The camera of a toy quadcopter is a removable 8 g unit, and this part is its upper half, which also hangs it from the battery tray. Take the camera's seam as z 0 and the aircraft's centre as x 0, y 0, with x forward: the tray's flat underside is at z 6 and has screw holes at (13, −15) and (−15.5, 15), to be reached from below with the camera closed. The lower half is 53 × 23 mm at the seam, from x −21 to 32, and takes 1.4 mm screws from above at (−13, 6) and (17.5, −6), which also pass through a circuit board whose top is at z −0.2, with components up to z 1.4. On the seam lie a 6 mm lens barrel through the front, two 0.8 mm wires through the right side at x 25 and a 0.8 mm coax through the left at x −9.5. It sees 1 m drops onto grass; 100,000 a year.

Two sets of screws point in opposite directions, and neither may stand in the other's way. The two that close the camera sit in 3.1 mm wells sunk from the top, so the lid lies flat on the tray. Their 4.9 mm posts reach down to z −0.2 and clamp the board against the lower half.

The two that hang the camera stand outside the 23 mm wide body, in 4.9 mm ears tied to the wall by ribs. Their wells open downward, so a screwdriver reaches them with the camera closed. Under each head 0.9 mm remains.

ABS, moulded with its parting at the seam, gives a tough 0.9 mm wall. All wells lie along z, and the openings for barrel, wires and coax are half-round notches in the seam's edge, so no slides are needed. The wires' notch is 1.6 mm wide, for the pair side by side. Half of a short bezel stands round the barrel.

The model, in build123d:

```python
"""Camera lid."""

import math
from build123d import *

WALL = 0.9
DRAFT = 0.6  # degrees, on bosses, ribs and cored holes
PLAY = 0.1
RIB = 0.9
CLEARANCE = 1.6
HEAD_WELL = 3.1
WELL_BOSS = 4.9
BOARD_T = 0.8
CAMERA_EARS = [(13, -15), (-15.5, 15)]
THIN_WIRE = 0.8
CAMERA_X, CAMERA_WIDTH, CAMERA_TOP, CAMERA_BOTTOM, CAMERA_CORNER, CAMERA_EDGE = (-21, 32), 23, 6, -6.5, 4, 2.4
CAMERA_SCREWS = [(-13, 6), (17.5, -6)]
WIFI_Z = -1
BARREL_D = 6
BEZEL_D = 9
BEZEL_L = 1.5
LEAD_NOTCH_X, COAX_NOTCH_X = 25, -9.5
STANDING = (Align.CENTER, Align.CENTER, Align.MIN)


def tan(degrees):
    return math.tan(math.radians(degrees))


def post(at, root, tip, d, draft=DRAFT):
    """A boss or a cored hole along z, d across at its tip and wider toward its root."""
    way = 1 if tip > root else -1
    return Solid.make_cone(d / 2 + abs(tip - root) * tan(draft), d / 2, abs(tip - root), Plane((*tuple(at)[:2], root), z_dir=(0, 0, way)))


def rib(at, root, tip, length, turn=0, thick=RIB):
    """A drafted rib along z, with its length along x before it is turned."""
    grow = 2 * abs(tip - root) * tan(DRAFT)
    with BuildPart() as blade:
        for z, more in ((root, grow), (tip, 0)):
            with BuildSketch(Plane.XY.offset(z)), Locations(at):
                Rectangle(length + more, thick + more, rotation=turn)
        loft(ruled=True)
    return blade.part


def camera_body(side, inset=0.0):
    high = (CAMERA_TOP if side > 0 else -CAMERA_BOTTOM) - inset
    with BuildPart() as body:
        with BuildSketch(Plane.XY.offset(-inset)), Locations((sum(CAMERA_X) / 2, 0)):
            RectangleRounded(CAMERA_X[1] - CAMERA_X[0] - 2 * inset, CAMERA_WIDTH - 2 * inset, CAMERA_CORNER - inset)
        extrude(amount=high + inset, taper=1.5)
        fillet(body.edges().group_by(Axis.Z)[-1], CAMERA_EDGE - inset)
    return body.part if side > 0 else body.part.mirror(Plane.XY)


def camera_ports(grow=0.0):
    """The round ways through the seam, for the lens barrel, the lead and the coax."""
    with BuildPart() as ports:
        with Locations(Plane.YZ.offset(CAMERA_X[1])):
            Cylinder(BARREL_D / 2 + PLAY + grow, 6)
        for x, way, d in ((LEAD_NOTCH_X, -1, 2 * THIN_WIRE), (COAX_NOTCH_X, 1, 1.2)):  # the halves close on the lead
            with Locations(Plane.XZ.offset(-way * CAMERA_WIDTH / 2) * Pos(x, 0)):
                Cylinder(d / 2 + grow, 3)
    return ports.part


def camera_half(side):
    """What both halves share: the wall, half the bezel, and notches for lead and coax."""
    with BuildPart() as half:
        add(camera_body(side))
        with Locations(Plane.YZ.offset(CAMERA_X[1] - 0.8)):
            Cone(BEZEL_D / 2, BEZEL_D / 2 - 0.5, BEZEL_L + 0.8, align=STANDING)
        add(camera_body(side, WALL), mode=Mode.SUBTRACT)
        add(camera_ports(), mode=Mode.SUBTRACT)
        split(bisect_by=Plane.XY, keep=Keep.TOP if side > 0 else Keep.BOTTOM)
    return half.part


seat = WIFI_Z + BOARD_T
with BuildPart() as ears:
    for x, y in CAMERA_EARS:
        add([post((x, y), 0, CAMERA_TOP, WELL_BOSS), rib((x, math.copysign(CAMERA_WIDTH / 2, y)), 0, CAMERA_TOP - CAMERA_EDGE, 3, 90, 2.4)])
    add(camera_body(1, WALL / 2), mode=Mode.SUBTRACT)
with BuildPart() as lid:
    add([camera_half(1), ears.part, *[post(at, CAMERA_TOP - WALL / 2, seat, WELL_BOSS) for at in CAMERA_SCREWS]])
    add([post(at, CAMERA_TOP, seat + WALL, HEAD_WELL) for at in CAMERA_SCREWS], mode=Mode.SUBTRACT)
    add([post(at, 0, CAMERA_TOP - WALL, HEAD_WELL) for at in CAMERA_EARS], mode=Mode.SUBTRACT)
    with Locations([(*at, CAMERA_TOP) for at in CAMERA_SCREWS + CAMERA_EARS]):
        Hole(CLEARANCE / 2)

result = lid.part
```
